Required: 6,000 wheel centres a year for a small robot car, each between a gearmotor's shaft and a rubber tyre.

- Shaft: 2.95 to 3 mm in diameter, 2.5 mm across a flat that runs 7 mm back from the end. Where the flat ends, the full round is a stop.
- Tyre: 7 mm wide, 26.4 mm inside when free, to be stretched by about 3%. In the middle of its bore it has a channel 1.1 mm deep, 2.4 mm wide at the mouth and 1.4 mm at the bottom.
- Torque: up to 0.025 N m, both ways.
- Load: 6 N on the tread, 1 N sideways in bends.
- Pupils push it on and pull it off by hand, many times.
- Up to 40 °C indoors.

The hard part is a grip that suits every shaft from 2.95 to 3 mm and still comes off by hand. A plain tight bore in a moulding can't hold that range. I make the bore 3.06 mm and add two crush ribs, their crests 0.1 mm inside a 3 mm shaft's outline, which push it against its flat. A 1 mm slit opposite the flat runs into a window and lets the bore spring. I expect about 25 N on or off, to be tested; warmth will relax it.

ABS is stiff and tough enough: at 25 N mm the flat's loaded half, 1.1 mm wide and 6.4 mm long between the bore's chamfers, sees 25 / (0.75 x 1.1 x 6.4) = 4.7 MPa on average. The hub is 7 mm wide, the length of the flat, so it seats on the shaft's stop.

The rim is 27.2 mm, which stretches the tyre by 0.8 mm. A ridge 0.7 mm high sits in the tyre's channel and keeps it from walking off. Three spokes and three windows keep the walls near 3 mm. The mould parts in the middle plane, with draft both ways except in the bore, which is straight to fit the shaft: a core pin draws 3.5 mm out of it from each side.

CAD program (build123d, mm):

```python
"""Wheel hub."""

import math
from build123d import *

CUT = Mode.SUBTRACT
DRAFT = 1


def lean(height, degrees=DRAFT):
    """How far a drafted wall leans over its height."""
    return height * math.tan(math.radians(degrees))


WHEEL_W = 7
SHAFT_D = 3
SHAFT_FLAT = 2.5
HUB_D, WINDOW_D, BOSS_D, SPOKE_W, SPOKES = 27.2, 21.2, 8.6, 3.2, 3
WINDOW_OUTER_R, WINDOW_INNER_R, WINDOW_BLEND = 2.2, 1.2, 0.4
BORE_PLAY = 0.06
RIB_CRUSH, RIB_ANGLES = 0.1, (-140, -40)  # two crush ribs push any N20 shaft (2.95 to 3) against its flat: 25 N on or off
HUB_RIB = dict(width=0.5, height=0.25, length=1.2, ramp=0.6)  # each way from the middle
SLIT_W = 1  # wide enough for a blade of mould steel
RIDGE_W, RIDGE_H = 2, 0.7  # keeps the tyre on


def place(x, y, angle=0):
    return Location((x, y, 0), (0, 0, angle))


def crush_rib(crest, way, width, height, length, ramp):
    """A V along z that runs out in a ramp. Its crest lies at x = crest, and its root further along x (way = 1) or back (-1)."""
    root = crest + way * height
    with BuildPart() as rib:
        with BuildSketch():
            Polygon(*[(crest, 0), (root, -width / 2), (root, width / 2)][::way], align=None)
        extrude(amount=length + ramp)
        with BuildSketch(Plane.XZ):
            Polygon(*[(crest, 0), (root, 0), (root, length + ramp), (crest, length)][::way], align=None)
        extrude(amount=width, both=True, mode=Mode.INTERSECT)
    return rib.part


def d_section(play=0):
    """The N20's 3 mm shaft, 2.5 over the flat, which faces +y."""
    with BuildSketch() as section:
        Circle((SHAFT_D + play) / 2)
        with Locations((0, SHAFT_FLAT - SHAFT_D / 2)):
            Rectangle(SHAFT_D, SHAFT_D, align=(Align.CENTER, Align.MIN), mode=CUT)
    return section.sketch


rim, half, bore, rib = HUB_D / 2, WHEEL_W / 2, d_section(BORE_PLAY), crush_rib(SHAFT_D / 2 - RIB_CRUSH, 1, **HUB_RIB)
with BuildPart() as hub:
    with BuildSketch(Plane.XZ):
        Polygon((0, 0), (rim + RIDGE_H, 0), (rim + RIDGE_H - 0.1, RIDGE_W / 2 - 0.3), (rim, RIDGE_W / 2),
                (rim - lean(half), half - 0.3), (rim - 0.4, half), (0, half), align=None)
    revolve(axis=Axis.Z)
    with BuildSketch() as windows:
        Circle(WINDOW_D / 2)
        Circle(BOSS_D / 2, mode=CUT)
        with PolarLocations(WINDOW_D / 4, SPOKES, start_angle=90):
            Rectangle(WINDOW_D / 2 + 1, SPOKE_W, mode=CUT)
        corners = windows.vertices()
        fillet([v for v in corners if abs(math.hypot(v.X, v.Y) - WINDOW_D / 2) < 0.01 and abs(v.Y) > 0.01], WINDOW_OUTER_R)
        fillet([v for v in windows.vertices() if abs(math.hypot(v.X, v.Y) - BOSS_D / 2) < 0.01 and abs(v.Y) > 0.01], WINDOW_INNER_R)
    extrude(amount=half, taper=-DRAFT, mode=CUT)
    fillet(hub.faces().sort_by(Axis.Z)[-1].inner_wires().edges(), WINDOW_BLEND)
    extrude(bore, amount=half, mode=CUT)
    chamfer(hub.faces().sort_by(Axis.Z)[-1].inner_wires().sort_by(SortBy.LENGTH)[0].edges(), 0.3)
    with BuildSketch(Plane.XZ):  # the slit from the bore into a window, opposite the flat
        Polygon((-SLIT_W / 2, 0), (SLIT_W / 2, 0), (SLIT_W / 2 + lean(half), half), (-SLIT_W / 2 - lean(half), half), align=None)
    extrude(amount=BOSS_D / 2 + 1, mode=CUT)
    for angle in RIB_ANGLES:
        with Locations(place(0, 0, angle)):
            add(rib)
    mirror(about=Plane.XY)

result = hub.part
```
